Rain and extinguishing powder must stay out of the electronics bay of a fire-fighting drone, where a hinged canopy closes onto a flat deck. The deck's outline has twelve corners, at (±224, ±35), (±199.9, ±149.9) and (±136.5, ±179.5) mm from its centre, rounded to 10 mm; the canopy's rim is 2 mm thick, follows that outline from 0.1 mm inside it, and stops 2.7 mm above the deck when latched. The outermost 1.5 mm of the deck is the upper edge of the body's sheet-metal band; a 0.3 mm slit parts it from the deck plate and opens into the bay. Screw heads 7.6 mm across stand on the deck with their centres 11 mm or more inside the edge, the canopy is opened at every battery change, and 500 seals are needed a year.

The seal must fill a 2.7 mm gap under a light plastic rim without pushing the canopy off its catch, so I use soft foam. It must be closed-cell: open-cell foam lets water through unless it is squeezed far harder than here. At 4 mm thick it is squeezed by 1.3 mm, about a third, which leaves some travel for an uneven rim.

It is one closed ring, so there is no joint to leak. Its outer edge lies 0.2 mm inside the deck's outline, so it sticks to 1.3 mm of the band's edge and covers the slit behind it. The inner edge lies 7 mm inside, because the nearest screw heads begin at 11 - 3.8 = 7.2 mm. That makes the ring 6.8 mm wide, and the 2 mm rim lands near its outer edge with foam to spare inward.

A steel-rule die cuts the ring from self-adhesive sheet in one stroke. The die is cheap enough for 500 a year, and the adhesive holds the ring to the deck when the canopy opens.

CAD program (build123d, mm):

```python
"""Gasket."""

import math
from build123d import *

def sin(degrees):
    return math.sin(math.radians(degrees))


def cos(degrees):
    return math.cos(math.radians(degrees))


def tan(degrees):
    return math.tan(math.radians(degrees))


def polar(r, degrees, z=0):
    return (r * cos(degrees), r * sin(degrees), z)


CUT = Mode.SUBTRACT
WHEELBASE = 1900
AXIS_Z = 722  # plane of the arms
ARM = 726  # body band to rotor axis
ARM_ANGLES = (0, 65, 115, 180, 245, 295)
ARMS = [Pos(polar(WHEELBASE / 2, 60 * k, AXIS_Z)) * Rot(0, 0, a) * Pos(-ARM, 0, 0) for k, a in enumerate(ARM_ANGLES)]
BAND_R = 10
FACET = 35
GASKET_IN, GASKET_W, GASKET_T = 0.2, 7, 4


def rounded(points, radii, close=False):
    """Lines through the points, with an arc of the given radius at each corner."""
    points, ends = [Vector(p) for p in points], []
    for k, (p, r) in enumerate(zip(points, radii)):
        if not r:
            ends.append((p, None, p))
            continue
        back, on = (points[k - 1] - p).normalized(), (points[(k + 1) % len(points)] - p).normalized()
        half = back.get_angle(on) / 2
        ends.append((p + back * (r / tan(half)), p + (back + on).normalized() * (r / sin(half) - r), p + on * (r / tan(half))))
    edges = []
    for k, (start, middle, end) in enumerate(ends):
        if middle is not None:
            edges.append(Edge.make_three_point_arc(start, middle, end))
        following = ends[(k + 1) % len(ends)][0]
        if (close or k < len(ends) - 1) and (following - end).length > 1e-6:
            edges.append(Edge.make_line(end, following))
    return edges


def outline(corners):
    """A face from corners (x, y) or (x, y, radius)."""
    face = Face(Wire(rounded([c[:2] for c in corners], [c[2] if len(c) > 2 else 0 for c in corners], close=True)))
    return face if face.normal_at().Z > 0 else -face


def spot(frame, *point):
    return tuple((frame * Pos(*point)).position)


def plan(inset=0):
    """The twelve corners of the deck's outline, moved in by the inset, anticlockwise from the one at (224, 35)."""
    corners = [Vector(spot(arm, 0, s * FACET, -AXIS_Z)) for arm in ARMS for s in (-1, 1)]
    corners, result = corners[1:] + corners[:1], []
    for k, p in enumerate(corners):
        back, on = (corners[k - 1] - p).normalized(), (corners[(k + 1) % 12] - p).normalized()
        q = p + (back + on).normalized() * (inset / sin(back.get_angle(on) / 2))
        result.append((q.X, q.Y))
    return result


def plan_face(inset):
    return outline([(*p, BAND_R - inset) for p in plan(inset)])


with BuildPart() as gasket:
    with BuildSketch():
        add(plan_face(GASKET_IN))
        add(plan_face(GASKET_W), mode=CUT)
    extrude(amount=GASKET_T)

result = gasket.part
```
